- Side member of a quadcopter's frame, with a motor beyond each end. 100 a year.
- Datum: its middle, y along it.
- Motor axes at y ±300. The mounts have 25.15 mm bores, and a plug in each stops the boom at y ±277.5. An M3 screw from below, at y ±273, pins mount and plug through the boom. Each mount also grips the boom with a slit ring 8 mm wide, whose M3 screw is tightened to 0.5 N m.
- Two frame clamps, 29 mm wide with the same bore, sit at y ±100. From each, a hollow dowel of 15.95 mm enters the boom's inner side, square to the screws.
- Motor wires come through the dowels and run inside to the ends, with plugs of 11.5 x 4.5 mm already on.
- Each motor lifts 28 N. Motor, mount and propeller weigh about 0.23 kg an end. The propeller turns at 70 Hz in a hover; the boom must not resonate there.
- Outdoors, in salt air.

Round bores and inside wiring call for a tube, and stock 25 mm drawn tube slides into 25.15 mm. I take 6061-T6 with a 1 mm wall, sawn to 555 mm and anodised.

The lift hardly strains it: 28 N × 185 mm from the clamp's face, over a section modulus of 435 mm³, is 12 MPa. The mounts' rings squeeze it harder: 0.5 N m on a dry M3 screw pulls about 830 N, which over 8 mm of 1 mm wall is 104 MPa, or about 150 if threadlocker wets the threads. 6061-T6 yields at 240, so this wall holds, but a thinner one might not. Stiffness matters too. With 0.23 kg at 200 mm from a rigid clamp, 3EI/L³ is 141 N/mm, which gives about 124 Hz. The clamps' own give will lower that, so I keep the full millimetre of wall.

The two 16 mm dowel holes go through the inner wall only, and the two 3.1 mm screw holes through the bottom only, so the opposite wall stays whole. All four are drilled in one jig, because the angle between them decides whether the motors stand upright.

The part in CadQuery (millimetres):

```python
"""Boom."""

import cadquery as cq

MOTOR_Y = 300
CROSS_Y = 100
TUBE_D = 25
TUBE_WALL = 1  # keeps the motors' sideways modes above 90 Hz, clear of the 63 to 70 of a hover
WIRE_WAY_D = 16
OUTER_RING_Y = 20
CLOCK_Y = 27
CLOCK_HOLE_D = 3.1
MOUNT_LIP = 1
PLUG_FLANGE = 1.5
BOOM_END = OUTER_RING_Y + MOUNT_LIP + PLUG_FLANGE
BOOM_L = 2 * (MOTOR_Y - BOOM_END)
SIGNS = (-1, 1)

tube = (
    cq.Workplane("XZ")
    .circle(TUBE_D / 2)
    .circle(TUBE_D / 2 - TUBE_WALL)
    .extrude(BOOM_L / 2, both=True)
)
wire_ways = (
    cq.Workplane("YZ")
    .pushPoints([(s * CROSS_Y, 0) for s in SIGNS])
    .circle(WIRE_WAY_D / 2)
    .extrude(TUBE_D)
)
clock_holes = (
    cq.Workplane("XY")
    .pushPoints([(0, s * (MOTOR_Y - CLOCK_Y)) for s in SIGNS])
    .circle(CLOCK_HOLE_D / 2)
    .extrude(-TUBE_D)
)

result = tube.cut(wire_ways).cut(clock_holes)
```
